Where the robot's base column comes up through the pedestal's top, a ring-shaped gap is left. Two identical trim pieces close it, each covering half the round. Please design that piece; we need 600 a year.

From the column's axis: the column is 206 mm in diameter and the hole in the top sheet 286 mm. Six M5 threads lie in the sheet on a 308 mm circle, 60° apart, three for each piece and symmetrical about its middle. Their button heads are 9.5 mm across. A foam strip 1.5 mm thick is stuck round the column and should be lightly squeezed.

Starting 8 mm above the sheet, the column has a service band that must stay free. The trim must come off with the arm in place. The column may stand up to 1 mm off centre. Splashes, detergent and wiping are the only loads.

A piece that must leave sideways past a standing column has to be a half ring. I laser cut it from 6 mm white acetal, which takes water and detergent without a coating and won't scratch the column's paint. At 6 mm it stays 2 mm below the service band.

The inner edge has a 104 mm radius, 1 mm off the column, so the 1.5 mm foam is squeezed by a third. The outer diameter is 330 mm, which covers the sheet's hole by 22 mm.

The three holes are 7 mm for M5 screws. That gives 1 mm of play each way to centre the trim on the column rather than on the sheet, and the 9.5 mm heads still cover the holes. Each straight end is cut back 0.25 mm, so two pieces meet with a 0.5 mm gap and never bind.

The part in build123d (millimetres):

```python
"""Base collar. One of two halves, which come off with the arm in place and are set to the base by the play in their holes."""

from collections import namedtuple
from build123d import *

Bolts = namedtuple("Bolts", "count d length circle")
Coupling = namedtuple("Coupling", "skin spigot lap count d length pin band")
BAND = 1.5
C206 = Coupling(206, 188, 24, 12, 8, 20, 6, BAND)
TRIM_D = 330
TRIM_T = 6
TRIM_PLAY = 1
TRIM_SCREWS = Bolts(6, 5, 16, 308)

with BuildPart() as part:
    with BuildSketch():
        Circle(TRIM_D / 2)
        Circle(C206.skin / 2 + TRIM_PLAY, mode=Mode.SUBTRACT)
        with PolarLocations(TRIM_SCREWS.circle / 2, TRIM_SCREWS.count, start_angle=180 / TRIM_SCREWS.count):
            Circle(TRIM_SCREWS.d / 2 + TRIM_PLAY, mode=Mode.SUBTRACT)
        with Locations((0, TRIM_PLAY / 4)):
            Rectangle(TRIM_D + 2, TRIM_D, align=(Align.CENTER, Align.MAX), mode=Mode.SUBTRACT)
    extrude(amount=TRIM_T)

result = part.part
```
